- In a robot's leg, one drive turns a second complete drive on the same axis. This piece joins them and closes the back of the second.
- Peak torque between them: 130 N m, both directions.
- Heights count from the first drive's output face.
- First drive: six M5 threads on a 23 mm radius, at 0° and 180° and 40° either side of each; a 5 mm dowel at 90° on that radius, standing 4 mm proud; a centring boss 28 mm across and 2 mm high.
- Second drive: a flange 105 mm across, seated at height 6, with twelve 3.4 mm holes on a 49.5 mm radius, the first at 15°. Its 91 mm spigot reaches down to height 4.2. Circuit parts fill the space inside.
- The pair turns in a 106 mm bore.
- Cold, damp rinks. Eight are needed yearly.

There are only 4 mm between the output face and the electronics, so this becomes a thin disc with everything flush. It is 105 mm across, which leaves 0.5 mm in the bore, 6 mm thick at the rim and 4 mm where the screws sit. The 2 mm step centres the second drive's spigot.

The six M5 screws are countersunk. Their heads take 2.85 mm of the floor and leave 1.15 mm of straight hole below. That is little metal under a loaded screw, which is why I choose 7075. A slip-fit hole takes the dowel, and a recess 2.2 mm deep fits over the boss.

Twelve M3 threads go right through the rim. At 130 N m they share 130/0.0495 = 2.6 kN, or about 220 N each, and the clamped faces carry it by friction. The disc is turned from a sawn blank. Both hole circles and the dowel hole follow in one set-up, so that the two drives line up.

The part in FreeCAD (millimetres):

```python
"""Coupling cover. Screwed to the first drive's output; the finished second drive is set on it. The first drive's output face, height 0, is at z = -90."""

import FreeCAD as App
import Part
from FreeCAD import Vector
from math import cos, hypot, radians, sin

CLEAR = {3: 3.4, 4: 4.5, 5: 5.5, 6: 6.6}
SINK = 2.24  # ISO 10642 head, in diameters
LEAD = 0.4  # lead-in chamfers
SLIP = 0.015  # added to the radius of the dowel hole
BARREL_R = 45.5
END_Z = -90
OUTPUT_BOLT_R = 23
OUTPUT_SPREAD = 40
OUTPUT_DOWEL = 5
PILOT_R = 14
PILOT_H = 2
COVER_FLOOR = -86
COUPLING_Z = -84
COUPLING_R = 52.5
COUPLING_BOLT_R = 49.5


def polar(radius, angle):
    return (radius * cos(radians(angle)), radius * sin(radians(angle)))


def circle_of(radius, count, start=0):
    return [polar(radius, start + 360 * k / count) for k in range(count)]


def drill(d, face, points, depth):
    """Cylinders that go down from the height of the face."""
    return [Part.makeCylinder(d / 2, depth, Vector(x, y, face - depth)) for x, y in points]


def countersunk(size, face, points, depth):
    d, sink = CLEAR[size], SINK * size
    height = sink / 2 - d / 4
    cones = [Part.makeCone(d / 4, sink / 2, height, Vector(x, y, face - height)) for x, y in points]
    return drill(d, face, points, depth) + cones


def chamfered(outline):
    """Corners (r, z); a third number chamfers that corner."""
    points = []
    for k, (r, z, *size) in enumerate(outline):
        for other in (outline[k - 1], outline[(k + 1) % len(outline)]) if size else ():
            share = size[0] / hypot(other[0] - r, other[1] - z)
            points.append((r + (other[0] - r) * share, z + (other[1] - z) * share))
        if not size:
            points.append((r, z))
    return points


def half_section(outline):
    points = [Vector(r, 0, z) for r, z in chamfered(outline)]
    return Part.Face(Part.makePolygon(points + points[:1]))


OUTPUT_BOLTS = [polar(OUTPUT_BOLT_R, way + k * OUTPUT_SPREAD) for way in (0, 180) for k in (-1, 0, 1)]
OUTPUT_PIN = (0, OUTPUT_BOLT_R)
COUPLING_BOLTS = circle_of(COUPLING_BOLT_R, 12, 15)


def dowel_holes(d, face, points, depth):
    """A slip fit for dowels that stand in the mating piece."""
    return drill(d + 2 * SLIP, face, points, depth)


COUPLING_COVER = [(0, COVER_FLOOR), (BARREL_R, COVER_FLOOR), (BARREL_R, COUPLING_Z, LEAD), (COUPLING_R, COUPLING_Z, LEAD), (COUPLING_R, END_Z, LEAD),
                  (PILOT_R, END_Z, LEAD), (PILOT_R, END_Z + PILOT_H + 0.2), (0, END_Z + PILOT_H + 0.2)]
COUPLING_SCREWS = countersunk(5, COVER_FLOOR, OUTPUT_BOLTS, COVER_FLOOR - END_Z)
COUPLING_COVER_HOLES = (COUPLING_SCREWS + dowel_holes(OUTPUT_DOWEL, COVER_FLOOR, [OUTPUT_PIN], COVER_FLOOR - END_Z)
                        + drill(3, COUPLING_Z, COUPLING_BOLTS, COUPLING_Z - END_Z))

cover = half_section(COUPLING_COVER).revolve(Vector(0, 0, 0), Vector(0, 0, 1), 360)
for hole in COUPLING_COVER_HOLES:
    cover = cover.cut(hole)

result = cover.removeSplitter()
Part.show(result)
```
